Two such shafts in each vehicle, 120 a year, carry drive from the middle of the front axle out to a universal joint beside the wheel. Distances run from the axle's centre. The gearbox has a hexagon socket, 25.1 mm across flats, from 20.5 to 64 mm. A ball bearing with the same hexagon bore sits at 250 to 266 mm. The joint's socket, also 25.1 mm, runs from 325 mm to its floor at 353 mm. The shaft must slide in from the joint's end during assembly, must not jam lengthwise between the sockets, and needs no other fixing. It turns at 25 rpm inside the hollow axle, which the sealed bearing shuts against mud from the wheel's side, and the peak torque is 540 N m in both directions.

All three neighbours have hexagon bores, so the cheapest shaft is a hexagon along its whole length: no splines, keys or shoulders. I saw it from 42CrMo4 bar and blacken it, as most of it runs behind the bearing, out of the mud.

For a hexagon the shear stress is the torque over 0.188 × width³. At 24.9 mm across flats that is 540,000 / 2,900 = 186 MPa. Quenched and tempered 42CrMo4 bears roughly twice that in shear; S355 would have hardly any margin.

The flats are ground to 24.9 mm. That leaves 0.2 mm in each bore, so the shaft slides through the bearing and finds both sockets.

The length is 331.5 mm. Between the sockets' floors there are 332.5 mm, so the shaft floats by 0.5 mm at each end and can't push on the gearbox or the joint. Both ends are chamfered on the lathe, down to 23 mm across, to lead them into the sockets.

The part in FreeCAD (millimetres):

```python
"""Front shaft. z = 0 is its inner end, 21 mm from the axle's centre; z runs out to the joint."""

import math

import FreeCAD as App
import Part
from FreeCAD import Vector

Z = Vector(0, 0, 1)
PLAY = 0.05  # ground off each flat
SHAFT_AF = 25
SHAFT_START = 21
SHAFT_FLOAT = 0.5
SHAFT_FLATS = SHAFT_AF - 2 * PLAY  # the bar's flats are ground, so that each shaft slides into its sockets
KINGPIN_X = 385
JOINT_FLOOR = 32  # from the cross to the floor of each socket of a universal joint


def hexagon(af, length):
    radius = af / 2 / math.cos(math.radians(30))
    angles = [math.radians(60 * i) for i in range(6)]
    points = [Vector(radius * math.cos(a), radius * math.sin(a), 0) for a in angles]
    return Part.Face(Part.makePolygon(points + points[:1])).extrude(Z * length)


def turned(profile):
    """Revolves a profile of (diameter, distance along z)."""
    points = [Vector(d / 2, 0, z) for d, z in profile]
    half = Part.Face(Part.makePolygon(points + points[:1]))
    return half.revolve(Vector(0, 0, 0), Z, 360)


SHAFT_CHAMFER = [(SHAFT_AF - 2, 0), (SHAFT_AF + 5, 2)]
length = KINGPIN_X - JOINT_FLOOR - SHAFT_FLOAT - SHAFT_START

part = hexagon(SHAFT_FLATS, length)
part = part.common(turned([(0, 0), *SHAFT_CHAMFER, *[(d, length - z) for d, z in SHAFT_CHAMFER[::-1]], (0, length)]))

result = part.removeSplitter()
Part.show(result)
```
